Please design the housing for the plugs and the signal board at the back of a robot's base. It sits indoors in dust and splashes and carries no load from the arm. We need 800 a year.

Datum: the base's flat wall is x 0; y runs across and z up from the housing's middle; mm.

- Wall: M5 spacers at y ±15 and ±123, z ±63; M6 earth screw at y −64, z −62.5, with a toothed contact washer that bites through paint. Cable window from y −103 to −25, z ±55.
- Board: four clinched standoffs, 4.2 holes, at y 38 and 123, z ±49.
- Power connector, −y side: centre x 39, z 0; cutout 35 × 112, M4 screws 32 × 130 apart.
- Data socket, +y side: M20 thread at x 47, z −42.5.
- Mouth: a steel frame 270 × 151 × 3 goes in, front face at x 71.5. Lid skirts leave 275 × 156 outside.

This is a shallow tray with accurate holes on three faces, so I cut it from 2 mm DC01 sheet and fold up four walls. Mild steel welds readily to the frame. Tumbling removes sharp edges before the cables go in, and powder coating follows welding so that the seams are covered too.

The outside is 274 × 155 mm. That leaves 270 × 151 mm inside for the frame and 0.5 mm all round under the lid skirts. The walls end at 71.5 mm, flush with the frame's face.

The corners are relieved by 4.5 mm at the folds. Above that, neighbouring walls meet edge to edge with about 0.3 mm between them, leaving an open outside corner for the weld. Left open, the four reliefs would be holes into the housing, too wide for the coating to bridge, and would let splashes in. So each 4.5 mm relief is welded shut along with its seam, before coating, and its bead is ground flush at the back, where the housing lies flat on the base's wall.

The cable opening is 1 mm larger on every side than the window in the base, so the thin sheet edge stands back from the cables. The connector and socket holes are cut in the flat, before folding.

The model, in build123d:

```python
"""Connection box, where it stands on the robot: the base's wall is at x 335 and the housing's middle at y 0, z 317.5."""

import math
from collections import namedtuple
from build123d import *

LEAD_IN = 0.8
COARSE = {3: 0.5, 4: 0.7, 5: 0.8, 6: 1, 8: 1.25, 10: 1.5, 12: 1.75, 16: 2}
CLEAR = {3: 3.4, 4: 4.5, 5: 5.5, 6: 6.6, 8: 9, 10: 11, 12: 13.5, 16: 17.5, 20: 22}
SHEET = 2
WALL_OUT = 335
BOX_HALF, BOX_LOW, BOX_HIGH, BOX_DEPTH = 137, 240, 395, 75
BOX_MID = (BOX_LOW + BOX_HIGH) / 2
LID_SCREWS = [(y, z) for y in (-54, 54) for z in (-63, 63)]
LID_MIDDLES = (-69, 69)
SPACERS = [(middle + y, BOX_MID + z) for middle in LID_MIDDLES for y, z in LID_SCREWS]
WINDOW = (-100, -28, BOX_MID - 52, BOX_MID + 52)  # cable way, shut by a cable entry frame; the opening in the base's wall is 3 larger on every side, the one in this box 4
BOARD_Y = 70
BOARD_HOLES = [(u, v) for u in (-32, 53) for v in (-49, 49)]
CONNECTOR_X, CONNECTOR_SCREWS = 374, [(u, v) for u in (-16, 16) for v in (-65, 65)]  # size 24B bulkhead housing
BOX_EARTH = (-64, BOX_LOW + 15)


def spot(axis, level, u=0, v=0):
    """The point at that level along an axis; u and v are the other two coordinates in the order x, y, z."""
    return {"X": Vector(level, u, v), "Y": Vector(u, level, v), "Z": Vector(u, v, level)}[axis[-1]]


def way(name):
    return spot(name, -1 if name[0] == "-" else 1) if isinstance(name, str) else Vector(name).normalized()


def polar(r, angle, about=(0, 0)):
    return about[0] + r * math.cos(math.radians(angle)), about[1] + r * math.sin(math.radians(angle))


def facing(out, at=(0, 0, 0), x=None):
    """The place whose z looks along out."""
    return Plane(at, z_dir=way(out), x_dir=way(x) if x else None).location


def taut(axis, level, circles, grow=0):
    """The face inside a band drawn anticlockwise round circles (u, v, r); a negative r is a hollow curve."""
    circles = [(u, v, r + grow) for u, v, r in circles]
    normals = [math.degrees(math.atan2(b[1] - a[1], b[0] - a[0]) - math.acos((a[2] - b[2]) / math.dist(a[:2], b[:2])))
               for a, b in zip(circles, circles[1:] + circles[:1])]
    on = lambda c, angle: spot(axis, level, *polar(c[2], angle, c))
    edges = []
    for k, c in enumerate(circles):
        come, go = normals[k - 1], normals[k]
        sweep = (go - come) % 360 if c[2] > 0 else -((come - go) % 360)
        edges.append(Edge.make_three_point_arc(on(c, come), on(c, come + sweep / 2), on(c, go)))
        edges.append(Edge.make_line(on(c, go), on(circles[(k + 1) % len(circles)], go)))
    return Face(Wire(edges))


def oblong(u0, u1, v0, v1, r):
    return [(u0 + r, v0 + r, r), (u1 - r, v0 + r, r), (u1 - r, v1 - r, r), (u0 + r, v1 - r, r)]


def swung(circles, angle, about=(0, 0)):
    """Points or circles turned by an angle and moved to about."""
    return [(*polar(c[1], angle + 90, polar(c[0], angle, about)), *c[2:]) for c in circles]


def cornered(points, place):
    """The face inside corners (a, b) or (a, b, radius); place turns a and b into a point."""
    corners, stretches = [place(*p[:2]) for p in points], []
    for k, p in enumerate(points):
        here = corners[k]
        if len(p) == 2:
            stretches.append([here])
            continue
        back, on = (corners[k - 1] - here).normalized(), (corners[(k + 1) % len(points)] - here).normalized()
        half = math.radians(back.get_angle(on)) / 2
        run = p[2] / math.tan(half)
        stretches.append([here + back * run, here + (back + on).normalized() * (p[2] / math.sin(half) - p[2]), here + on * run])
    edges = []
    for this, following in zip(stretches, stretches[1:] + stretches[:1]):
        edges += [Edge.make_three_point_arc(*this)] if len(this) == 3 else []
        edges.append(Edge.make_line(this[-1], following[0]))
    return Face(Wire(edges))


CUT = Mode.SUBTRACT


def slab(axis, circles, start, end, grow=0, mode=Mode.ADD):
    extrude(taut(axis, start, circles, grow), abs(end - start), dir=spot(axis, end - start).normalized(), mode=mode)


def prism(axis, points, start, end, mode=Mode.ADD):
    extrude(cornered(points, lambda u, v: spot(axis, start, u, v)), abs(end - start), dir=spot(axis, end - start).normalized(), mode=mode)


Seat = namedtuple("Seat", "name out spots d top floor cored fit island", defaults=(0, False, 0))
Holes = namedtuple("Holes", "name out at d depth kind through pitch spare")
Flank = namedtuple("Flank", "name out path top floor d")


def holes(name, out, level, spots, d, depth, kind="drill", through=False, pitch=None, spare=3):
    """spots are (u, v) at that level, or whole points if the level is None."""
    at = [Vector(s) if level is None else spot(out, level, *s) for s in spots]
    return Holes(name, out, at, d, depth, kind, through, pitch or (COARSE[d] if kind == "tap" else 0), spare)


def passing(name, out, level, spots, screw, depth):
    return holes(name, out, level, spots, CLEAR[screw], depth, through=True)


def pilot_hole(h):
    """Diameter and full depth of the drilled hole."""
    if h.kind == "tap":
        return round(h.d - h.pitch, 2), h.depth + (0 if h.through else h.spare * h.pitch)
    if h.kind == "ream":
        return round(h.d - 0.15, 2) if h.d < 13 else round(h.d) - 0.25, h.depth + (0 if h.through else 1.5)
    return h.d, h.depth


def machine(features):
    """Cuts seats, flanks and holes into the part that is being built."""
    cutters = []
    for f in features:
        if isinstance(f, Flank):
            slab(f.out, [(*at, f.d / 2) for at in f.path], f.floor, f.top, mode=CUT)
            continue
        if isinstance(f, Seat):
            r, deep, lead = f.d / 2, abs(f.top - f.floor), LEAD_IN
            wall = [(r, -lead), (r + lead + 0.1, 0.1)] if f.fit and not f.island else [(r, 0.1)]
            profile, mouths = [(f.island / 2, -deep), (r, -deep), *wall, (f.island / 2, 0.1)], [spot(f.out, f.top, *s) for s in f.spots]
        else:
            d, deep = pilot_hole(f)
            step = [(d / 2, -deep), (d / 2, -f.depth), (f.d / 2, -f.depth)] if f.kind == "tap" else [(f.d / 2, -deep)]
            floor = [(0, -deep - 1), (f.d / 2, -deep - 1)] if f.through else [(0, -deep - 0.3 * d), *step]
            profile, mouths = [*floor, (f.d / 2, 1), (0, 1)], f.at
        cutter = Solid.revolve(cornered(profile, lambda r, z: Vector(r, 0, z)), 360, Axis.Z)
        cutters += [cutter.moved(facing(f.out, at)) for at in mouths]
    if cutters:
        add(cutters, mode=CUT)


BOX_BEND, BOX_CORNER, BOX_SEAM = 2, 4.5, SHEET + 0.2  # the walls meet edge to edge; their seams and the corner reliefs are welded shut; the beads are not drawn
GASKET_SQUEEZED = 3.5
LID_LEVEL = WALL_OUT + BOX_DEPTH
BOX_RIM = LID_LEVEL - GASKET_SQUEEZED
BOARD_SPOTS = [(BOARD_Y + u, BOX_MID + v) for u, v in BOARD_HOLES]
CONNECTOR_CUTOUT, DATA_SOCKET = oblong(-17.5, 17.5, -56, 56, 3), (382, BOX_LOW + 35)

with BuildPart() as box:
    for axis, low, high, start, end in (("Z", -BOX_HALF, BOX_HALF, BOX_LOW, BOX_HIGH), ("Y", BOX_LOW, BOX_HIGH, -BOX_HALF, BOX_HALF)):
        floor = WALL_OUT + SHEET
        prism(axis, [(BOX_RIM, low), (WALL_OUT, low, BOX_BEND + SHEET), (WALL_OUT, high, BOX_BEND + SHEET), (BOX_RIM, high), (BOX_RIM, high - SHEET),
                     (floor, high - SHEET, BOX_BEND), (floor, low + SHEET, BOX_BEND), (BOX_RIM, low + SHEET)], start + BOX_CORNER, end - BOX_CORNER)
        for wall in (low, high - SHEET):
            prism(axis, [(WALL_OUT + BOX_CORNER, wall), (BOX_RIM, wall), (BOX_RIM, wall + SHEET), (WALL_OUT + BOX_CORNER, wall + SHEET)], start + BOX_SEAM, end - BOX_SEAM)
    slab("X", oblong(*WINDOW, 15), WALL_OUT - 1, WALL_OUT + 3, grow=4, mode=CUT)
    slab("Y", swung(CONNECTOR_CUTOUT, 0, (CONNECTOR_X, BOX_MID)), -BOX_HALF - 1, -BOX_HALF + 3, mode=CUT)
    machine([passing("spacers", "-X", WALL_OUT, SPACERS, 5, SHEET),
             passing("earth screw", "-X", WALL_OUT, [BOX_EARTH], 6, SHEET),
             holes("standoffs", "-X", WALL_OUT, BOARD_SPOTS, 4.2, SHEET, through=True),
             passing("connector screws", "-Y", -BOX_HALF, swung(CONNECTOR_SCREWS, 0, (CONNECTOR_X, BOX_MID)), 4, SHEET),
             holes("data socket", "+Y", BOX_HALF, [DATA_SOCKET], 20.5, SHEET, through=True)])

result = box.part
```
